Design the upper half of a flat diesel tank, 1,698 mm long, that lies in a generator set's skid: it meets a bottom tray 130 mm below its top face, and two side plates whose outer faces are 597 mm apart and whose corners have a 22 mm radius. Measured from the rear end and from the middle toward one side, it takes a filler neck of 50.8 mm bore at 78 and 98 mm, a level sender through 40 mm at 1,010 and 218 mm, and three sockets with 17.6 mm spigots at 1,004, 1,094 and 1,338 mm, all 280 mm out; baffles hold it at 358, 708, 1,058 and 1,378 mm, and lugs 80 mm high sit on both ends. The skid leaves 618 mm across, the leak test is at 21 kPa, and 400 are built a year.

I fold top and both ends from one sheet of S235, 2.66 mm thick, so that the two upper end corners need no weld. The bends have 22 mm inside radius, which the corners of the side plates follow.

The leak test sets the thickness. Over the longest bay, 358 mm, the sheet sees 0.021 x 358² / 12 / (2.66² / 6) = 190 MPa. At 1.9 mm it would be 373 MPa, and S235 would yield.

The sheet is 606 mm wide. It stands 4.7 mm past each side plate, which gives a ledge for the weld, and leaves 6 mm to the skid on either side. Between bend and lower rim each end keeps 105 mm of flat, enough for the 80 mm lugs. The holes are cut with the outline: 50.8 mm for the neck, 40 mm for the sender, and 18 mm for the sockets, 0.4 mm over their spigots.

The part in CadQuery (millimetres):

```python
"""Tank top, as it lies in the skid: x = 0 is 62 mm behind the tank's rear end, with the tank toward -x; y = 0 is its middle; z = 0 is the floor, 265 mm below its top face."""

import cadquery as cq

TANK_T = 2.66
TANK_X, TANK_Y, TANK_TOP, TANK_R = (-1760, -62), 305, 265, 22
TANK_SEAM = 135
FILLER = (-140, -98)
SENDER = (-1072, -218)
SOCKETS = (-1156, -280), (-1066, -280), (-1400, -280)
NECK_TUBE = (63.5, 50.8)
SOCKET_SPIGOT = (17.6, 8)

length, width, height = TANK_X[1] - TANK_X[0], 2 * (TANK_Y - 2), TANK_TOP - TANK_SEAM
seam = cq.Workplane("XY", origin=(sum(TANK_X) / 2, 0, TANK_SEAM))

inside = (
    seam.box(length - 2 * TANK_T, width, height - TANK_T, centered=(True, True, False))
    .edges("|Y and >Z")
    .fillet(TANK_R)
)

result = (
    seam.box(length, width, height, centered=(True, True, False))
    .edges("|Y and >Z")
    .fillet(TANK_R + TANK_T)
    .cut(inside)
)

for d, centres in ((NECK_TUBE[1], [FILLER]), (40, [SENDER]), (SOCKET_SPIGOT[0] + 0.4, SOCKETS)):
    holes = (
        cq.Workplane("XY", origin=(0, 0, TANK_SEAM))
        .pushPoints(centres)
        .circle(d / 2)
        .extrude(height)
    )
    result = result.cut(holes)
```
